- Carries a motor's torque into a grease-packed gear case: 3.75 N m at 1,400 rpm, in both directions.
- Datum: the motor's flange face, on its shaft's axis.
- Motor shaft: 19 mm, 40 mm long, with a 6 × 6 mm key from 5 to 35 mm.
- Driven wheel: 100 teeth, module 2, 20°, from 94 to 114 mm, on an axis 122 mm away.
- A 6202 ball bearing (15 × 35 × 11 mm) in the case's cover, from 126 to 137 mm, steadies the far end.
- The case's wall leaves an 80 mm hole round the shaft, up to 38 mm.
- 40 a year.

The wheel runs 54 mm beyond the end of the motor shaft, so the pinion is also an extension shaft. It is 132 mm long, with a socket at one end and a 15 mm journal for the ball bearing at the other. Without that bearing the tooth load would hang on the motor shaft alone.

The centre distance leaves 2 × 122 / 2 − 100 = 22 teeth. They are 24 mm long and overlap the wheel by 2 mm at each end. The load is 3.75 / 0.022 = 170 N.

The body is 34 mm thick, less than the 39 mm tooth root, so the hob runs out freely. Over the keyway at least 4.3 mm of wall remains. The solid far end makes the socket blind, so the keyway is slotted, and the tool runs out into a 10 mm cross hole just past the key. An M6 set screw opposite the keyway holds the pinion on the shaft.

This is the fastest gear in the case. I use 42CrMo4 and nitride the teeth, which hardens them with little distortion.

The part in CadQuery (millimetres):

```python
"""Motor pinion. z runs along its axis, away from the motor, whose flange face lies at z = 1012. Its socket takes the motor's shaft and key."""

import math
import cadquery as cq

TIGHT = 0.012  # the bearing's seat over its bore
GEAR_S = 1038
GEAR_DEEP = 99
GEAR_COVER_S = GEAR_S + GEAR_DEEP
MODULE = 2
BACKLASH = 0.15
Z_MOTOR = 22
MOTOR_S = 1012
MOTOR_SHAFT_D = 19
MOTOR_SHAFT_L = 40
FIRST_S = 1106
FIRST_B = 20
PINION_TEETH = (Z_MOTOR, FIRST_S - 2, FIRST_S + FIRST_B + 2)
PINION_BEARING = (15, 35, 11)
PINION_S = MOTOR_S + 5
PINION_FRONT_S = GEAR_COVER_S + 1
PINION_SCREW_S, PINION_D, PINION_SOCKET_TO = MOTOR_S + MOTOR_SHAFT_L / 2, 34, MOTOR_S + MOTOR_SHAFT_L + 6
MOTOR_KEY, RUN_OUT_S, RUN_OUT_D = (6, 6, 30, 3.5), MOTOR_S + MOTOR_SHAFT_L, 10  # the blind keyway runs out in a cross hole beyond the key


def turn(point, angle):
    """A point turned by an angle."""
    c, s = math.cos(math.radians(angle)), math.sin(math.radians(angle))
    return (point[0] * c - point[1] * s, point[0] * s + point[1] * c)


def teeth(count, start, end):
    """Involute spur teeth, 20 degrees, one of them on the x axis."""
    pitch, pressure = MODULE * count / 2, math.radians(20)
    base, root, tip = pitch * math.cos(pressure), pitch - 1.25 * MODULE, pitch + MODULE
    neck = pitch - MODULE  # the root is rounded below this
    foot = max(base, neck)

    def flank(r):
        roll = math.acos(base / max(r, base))
        return math.degrees((math.pi * MODULE / 2 - BACKLASH) / (2 * pitch) + math.tan(pressure) - pressure - math.tan(roll) + roll)

    def at(r, side, tooth):
        return turn((r, 0), 360 * tooth / count + side * flank(r))

    gear = cq.Workplane("XY", origin=(0, 0, start)).moveTo(*at(neck, -1, 0))
    for k in range(count):
        if foot > neck:
            gear = gear.lineTo(*at(foot, -1, k))
        gear = (
            gear.threePointArc(at((foot + tip) / 2, -1, k), at(tip, -1, k))
            .lineTo(*at(tip, 1, k))
            .threePointArc(at((foot + tip) / 2, 1, k), at(foot, 1, k))
        )
        if foot > neck:
            gear = gear.lineTo(*at(neck, 1, k))
        gear = gear.threePointArc(turn((root, 0), 360 * (k + 0.5) / count), at(neck, -1, k + 1))
    return gear.close().extrude(end - start)


def boss(d, start, end):
    """Cylinder along z."""
    return cq.Workplane("XY", origin=(0, 0, start)).circle(d / 2).extrude(end - start)


journal, _, width = PINION_BEARING
lead = 0.5

# shaft and teeth
pinion = (
    boss(PINION_D, PINION_S, PINION_TEETH[2])
    .union(boss(20, PINION_TEETH[2], PINION_FRONT_S).edges(">Z").chamfer(lead))
    .union(boss(journal + TIGHT, PINION_FRONT_S, PINION_FRONT_S + width).edges(">Z").chamfer(lead))
    .union(teeth(*PINION_TEETH))
)
pinion = (
    pinion.edges("%CIRCLE")
    .filter(lambda e: e.IsClosed() and round(e.Center().z) in PINION_TEETH[1:])
    .fillet(1.5)
)

# socket for the motor's shaft, with a lead-in inside and outside its mouth
pinion = (
    pinion.cut(boss(MOTOR_SHAFT_D, PINION_S, PINION_SOCKET_TO))
    .faces("<Z").edges().chamfer(lead)
    .cut(boss(MOTOR_SHAFT_D - 2, PINION_SOCKET_TO, PINION_SOCKET_TO + 1))
)

# keyway
keyway = cq.Workplane("XY", origin=(0, 0, PINION_S)).box(
    MOTOR_KEY[0],
    MOTOR_SHAFT_D / 2 + MOTOR_KEY[1] - MOTOR_KEY[3] + 0.3,
    RUN_OUT_S - PINION_S,
    centered=(True, False, False),
)
run_out = cq.Workplane("XZ", origin=(0, 0, RUN_OUT_S)).circle(RUN_OUT_D / 2).extrude(-PINION_D)

# screw hole opposite the key
screw = cq.Workplane("XZ", origin=(0, 0, PINION_SCREW_S)).circle(3).extrude(PINION_D)

result = pinion.cut(keyway).cut(run_out).cut(screw)
```
